A robotic fish needs a nose that covers its boards and gas cartridge, keeps water out, and comes off at the tank side whenever the cartridge is changed.

Datum: centre of the shoulder on the frame that the nose butts against; x forward, y sideways, z up, in mm.

- The frame ahead of the shoulder is an oval spigot, 47.8 × 97.8, 12 long, with two beads 0.8 high and 3 wide at x 4 and 9.5. Behind the shoulder the frame is 51 × 101.
- A 2.5 wide cable tie holds the nose at x 6.75.
- Inside: an 18 mm cartridge at z −26, out to x 64; a board from z −12 to 20, out to x 79; a radio beside it, out to x 83 at z 1 to 12; a second board across the fish at x 44 to 45.6, 32 wide, from z −12 to 28; a battery from x 48.5 to 68.5, out to y −13.3, from z −12.5 to 18.5, its upright edges rounded to a radius of 1.5.
- Each cheek carries a rigid gas outlet at x 46, y ±21.3: a 9.6 neck, 2 long, under a 10.6 square rim, with no part standing out of the fish's outline.
- Inside pressure is 15 mbar above the water's.
- At most 110 long and 60 wide. Three a year.

A screwed shell with a gasket would be slower to open at each cartridge change. A stretched skin needs no gasket, but it does not seal on the frame by itself. On the flat cheeks, where the oval's radius is 100 mm, its stretch presses with only 0.9 MPa × 0.027 × 3.5 / 100, or about 8.5 mbar, against 15 mbar inside. The tie makes the seal: pulled to 20 N, it adds 20 / (100 × 2.5) = 0.08 MPa there, or 800 mbar. The fish must not go into the water without it. I cast it in silicone of Shore 30A, firm enough to grip, in a printed mould with a core that strips out.

The shape is close to half an ellipsoid, 90 mm long, which clears cartridge, boards, radio and battery with a 2.9 mm wall, the battery by only about 0.7 mm. The seat is 1 mm a side smaller than the spigot and its beads, a stretch of about 3 per cent. The band over the spigot stands 0.9 mm proud as cast, and about 1.8 mm once it is stretched on the frame; a groove 0.5 mm deep keeps the tie between the beads.

A scoop in each cheek sinks the gas outlet below the surface. Its floor slopes 10 degrees, and the wall behind it is 2 mm, to match the outlet's neck. The round window is 9 mm, so the silicone is stretched 0.6 mm over the neck and seals there.

The part in CadQuery (millimetres):

```python
"""Nose skin. The ring is the frame; the origin is the middle of its rear face, so the brief's datum lies at x 48 here."""

import math
import cadquery as cq

FRONT_LENGTH = 146
HALF_WIDTH, HALF_HEIGHT = 25.5, 50.5
NOSE_LENGTH, NOSE_WALL, NOSE_BAND = 90, 2.9, 0.9
NOSE_GRIP = 1  # the nose's seat is this much a side under the ring's spigot
TIE_WIDE = 2.5
TIE_GROOVE = 0.5
RING_SHOWN, RING_LENGTH = 48, 60  # the nose laps over the rest
SPIGOT_STEP, BEAD_HIGH, BEAD_WIDE, BEADS_X = 1.6, 0.8, 3, (52, 57.5)  # the nose stretches over two beads, and is tied between them
GILL_X, GILL_FLOOR_Y, GILL_SLOPE, GILL_WALL = 94, 21.3, 10, 2  # spent gas leaves through the floor of a scoop in each cheek
GILL_SCOOP = [(7.5, 6), (-5, 5.8), (-26, 1.5)]  # along the floor, half height
SEAT_NECK = 9.6
SEAT_SQUEEZE = 0.6
SIDES = (1, -1)  # left, right


def oval_loft(rows, ruled=False):
    """A body along X through ovals: rows of x, half width, half height."""
    ovals = [
        cq.Wire.makeEllipse(h, w, cq.Vector(x, 0, 0), cq.Vector(1, 0, 0), cq.Vector(0, 0, -1))
        for x, w, h in rows
    ]
    return cq.Workplane(obj=cq.Solid.makeLoft(ovals, ruled))


def nose_dome(inset):
    """The nose's ellipsoid, from the ring's front face to the tip."""
    length, centre = NOSE_LENGTH - inset, FRONT_LENGTH - NOSE_LENGTH
    first = math.asin((RING_LENGTH - centre) / length)
    turns = [first + (math.radians(87) - first) * k / 15 for k in range(16)]
    return oval_loft([(centre + length * math.sin(t), (HALF_WIDTH - inset) * math.cos(t), (HALF_HEIGHT - inset) * math.cos(t)) for t in turns])


def spigot(less=0.0):
    """The ring's front end with its two beads, which is also the seat in the nose."""
    steps = [(RING_SHOWN, 0)]
    for x in BEADS_X:
        steps += [(x - BEAD_WIDE / 2, 0), (x - 0.9, BEAD_HIGH), (x, BEAD_HIGH), (x + BEAD_WIDE / 2, 0)]
    inset = SPIGOT_STEP + less
    return oval_loft([(x, HALF_WIDTH - inset + up, HALF_HEIGHT - inset + up) for x, up in [*steps, (RING_LENGTH, 0)]], ruled=True)


def gill_floor(side):
    """The sloping floor of a gill's scoop, facing out; a sketch's x points forward."""
    slope = math.radians(GILL_SLOPE)
    return cq.Plane(
        origin=(GILL_X, side * GILL_FLOOR_Y, 0),
        xDir=(math.cos(slope), -side * math.sin(slope), 0),
        normal=(math.sin(slope), side * math.cos(slope), 0),
    )


def gill(side):
    """The scoop and its window, drawn out sideways."""
    floor = gill_floor(side)
    outline = [*GILL_SCOOP, *((x, -z) for x, z in GILL_SCOOP[::-1])]
    scoop = cq.Face.makeFromWires(cq.Wire.makePolygon([floor.toWorldCoords(p) for p in outline], close=True))
    scoop = scoop.fillet2D(1.2, scoop.Vertices())
    window = cq.Face.makeFromWires(cq.Wire.makeCircle((SEAT_NECK - SEAT_SQUEEZE) / 2, floor.origin, floor.zDir))
    return cq.Workplane(obj=cq.Solid.extrudeLinear(scoop, cq.Vector(0, side * 30, 0))).union(
        cq.Workplane(obj=cq.Solid.extrudeLinear(window, cq.Vector(0, -side * 2 * GILL_WALL, 0)))
    )


TIE_X = sum(BEADS_X) / 2


def nose_body():
    groove = [(TIE_X + way * (TIE_WIDE / 2 + out), NOSE_BAND - down) for way, out, down in ((-1, 0.5, 0), (-1, 0.1, TIE_GROOVE), (1, 0.1, TIE_GROOVE), (1, 0.5, 0))]
    band = [(RING_SHOWN, 0.2), (RING_SHOWN + 0.8, NOSE_BAND), *groove, (RING_LENGTH - 1, NOSE_BAND), (RING_LENGTH + 3, -0.7)]
    return nose_dome(0).union(oval_loft([(x, HALF_WIDTH + up, HALF_HEIGHT + up) for x, up in band], ruled=True))


def nose_room():
    room = nose_dome(NOSE_WALL)
    for side in SIDES:  # the wall keeps its thickness behind each scoop
        room = room.cut(cq.Workplane(gill_floor(side)).workplane(offset=-GILL_WALL).rect(80, 16).extrude(10))
    return room.union(spigot(NOSE_GRIP))


def make_nose_skin():
    skin = nose_body().cut(nose_room())
    for side in SIDES:
        skin = skin.cut(gill(side))
    return skin


result = make_nose_skin()
```
